Design the lower half of the housing in which a robot vacuum's left wheel arm swings. It carries the lower half of both pivots and keeps dirt from the floor out of the body.

Datum: floor under the robot's centre; x left, y rearward, z up. The chassis floor, top at z 14.5, has an opening with corners (82.9,-65), (108.5,-65), (108.5,-29.5), (124.2,-29.5), (124.2,44), (105.6,44), (105.6,26), (82.9,26). Arm and wheel need all of it, and drop through it. Chassis posts for 2.9 mm screws end at z 30, at (76.5,-26), (76.5,2) and (130.5,2).

A hood closes the housing from z 32 upward. Its own 2.2 mm screws come down at (114.5,-36) and (98,32). The arm turns about y -50, z 32, on journals of 28.4 mm at x 77 to 83 and 8 mm at x 108 to 111. They push with 8 N rearward all the time, and 11 N either way from the drive.

60,000 a year.

The arm drops through the floor, so this piece is a frame without a bottom: a wall that follows the opening from z 32 down to 14.6, just clear of the chassis floor. ABS is stiff enough for loads near 20 N, and moulding forms wall, ears and pivot seats together.

The wall is 2 mm thick at the top and about 1.6 mm at its foot, because both faces are drafted. Half-round saddles in it, open upward, take the journals with 0.1 mm of radial clearance. The arm can therefore be laid in from above, and the mould needs no slides for them.

Three ears, 2 mm thick, rest on the chassis posts at z 30. They end flush with the wall at z 32, so the hood lies on one flat face. Two bosses of 4.6 mm reach down to z 25.5 and give the hood's small screws their thread.

CAD program (build123d, mm):

```python
"""Left wheel cradle."""

import functools
import math
from build123d import *

DRAFT = 0.6  # on walls, ribs and bosses
EAR = 2  # thickness of screw ears
SCREW_CLEAR = 3.3
SMALL_PILOT = 1.75
SMALL_BOSS = 4.6
FLOOR_Z = 14.5
WHEEL_D = 64
AXLE_Z = WHEEL_D / 2
MODULE = 0.6
PINION_TEETH = 13
GEAR_TEETH = 37
CENTRES = MODULE * (PINION_TEETH + GEAR_TEETH) / 2
ARM_L = 4 * CENTRES
PIVOT_Y = -50
AXLE_Y = PIVOT_Y + ARM_L  # behind the centre, so that the caster stays loaded with a full tank
CASE_R = 14.2
TRUNNION_D = 8
BAY_IN, BAY_TRUNNION, BAY_WHEEL, BAY_OUT = 82.9, 108.5, 105.6, 124.2
BAY_FRONT, BAY_STEP, BAY_REAR, BAY_CASE = PIVOT_Y - 15, AXLE_Y - 39.5, AXLE_Y + 34, AXLE_Y + 16
WHEEL_BAY = [(BAY_IN, BAY_FRONT), (BAY_TRUNNION, BAY_FRONT), (BAY_TRUNNION, BAY_STEP), (BAY_OUT, BAY_STEP), (BAY_OUT, BAY_REAR), (BAY_WHEEL, BAY_REAR), (BAY_WHEEL, BAY_CASE), (BAY_IN, BAY_CASE)]
HOOD_T = 2
MODULE_SCREWS, HOOD_SCREWS = [(76.5, -26), (76.5, 2), (130.5, 2)], [(114.5, BAY_STEP - 6.5), (98, BAY_CASE + 6)]
CUT = Mode.SUBTRACT


def polygon(points, radius=0, grow=0):
    """A sketch through the points; a third number rounds that corner."""
    with BuildSketch() as shape:
        Polygon(*[p[:2] for p in points], align=None)
        if grow:
            offset(amount=grow, kind=Kind.INTERSECTION)
        for p in points:
            if len(p) > 2:
                fillet(shape.vertices().sort_by_distance((p[0], p[1], 0))[0], p[2])
        if radius:
            fillet(shape.vertices(), radius)
    return shape.sketch


def links(width, *pairs):
    """Round-ended bars, each between two points."""
    with BuildSketch() as shape:
        for a, b in pairs:
            with Locations(((a[0] + b[0]) / 2, (a[1] + b[1]) / 2)):
                SlotCenterToCenter(math.dist(a, b), width, rotation=math.degrees(math.atan2(b[1] - a[1], b[0] - a[0])))
    return shape.sketch


def drafted(sketch, z0, z1, angle=DRAFT):
    """The sketch at z0, drawn up or down to z1; it narrows on the way by the draft angle."""
    solids = []
    for face in sketch.faces():
        solid = Solid.extrude(Pos(0, 0, z0) * face, (0, 0, z1 - z0))
        if angle:
            sides = [f for f in solid.faces() if abs(f.normal_at().Z) < 0.5]
            solid = solid.draft(sides, Plane((0, 0, z0), z_dir=(0, 0, z1 - z0)), angle)
        solids.append(solid)
    return solids


def draw(sketch, z0, z1, mode=Mode.ADD, angle=DRAFT):
    """Feature: a drafted wall, rib or pocket."""
    add(drafted(sketch, z0, z1, angle), mode=mode)


def slab(sketch, z0, z1, mode=Mode.ADD):
    """Feature: a straight extrusion."""
    draw(sketch, z0, z1, mode, 0)


def cones(d, z0, z1, places=((0, 0),), angle=DRAFT):
    """Round solids, d across at z0, that narrow toward z1."""
    h, planes = abs(z1 - z0), [Plane((x, y, z0), z_dir=(0, 0, z1 - z0)) for x, y in places]
    return [Solid.make_cone(d / 2, d / 2 - h * math.tan(math.radians(angle)), h, p) if angle else Solid.make_cylinder(d / 2, h, p) for p in planes]


def boss(d, z0, z1, places=((0, 0),), angle=DRAFT):
    """Feature: drafted round bosses."""
    add(cones(d, z0, z1, places, angle))


def core(d, z0, z1, places=((0, 0),)):
    """Feature: cored holes, d across at the mouth z0."""
    add(cones(d, z0, z1, places), mode=CUT)


def hole(d, z0, z1, places=((0, 0),)):
    add(cones(d, z0, z1, places, 0), mode=CUT)


def saddles():
    """Room for the arm's two trunnions, between cradle and hood."""
    places = ((2 * CASE_R, BAY_IN - 4), (TRUNNION_D, BAY_TRUNNION - 1))
    return [Solid.make_cylinder(d / 2 + 0.1, 5, Plane((x, PIVOT_Y, AXLE_Z), z_dir=(1, 0, 0))) for d, x in places]


def module_flange():
    """Where cradle and hood meet: their wall and their ears."""
    with BuildSketch() as flange:
        add(polygon(WHEEL_BAY, 2, HOOD_T))
        add(links(7, *[((x, y), (x + math.copysign(4, 100 - x), y)) for x, y in MODULE_SCREWS]))
        add(links(6, *[((x, y), (x, y - math.copysign(4, y))) for x, y in HOOD_SCREWS]))
        add(polygon(WHEEL_BAY), mode=CUT)
    return flange.sketch


@functools.cache
def make_left_cradle():
    with BuildPart() as cradle:
        draw(polygon(WHEEL_BAY, 2, HOOD_T), AXLE_Z, FLOOR_Z + 0.1)
        draw(polygon(WHEEL_BAY, grow=0.19), FLOOR_Z + 0.1, AXLE_Z, CUT)
        slab(module_flange(), AXLE_Z - EAR, AXLE_Z)
        boss(SMALL_BOSS, AXLE_Z - EAR, AXLE_Z - 6.5, HOOD_SCREWS)
        core(SMALL_PILOT, AXLE_Z, AXLE_Z - 5.4, HOOD_SCREWS)
        hole(SCREW_CLEAR, AXLE_Z - EAR, AXLE_Z, MODULE_SCREWS)
        add(saddles(), mode=CUT)
    return cradle.part


result = make_left_cradle()
```
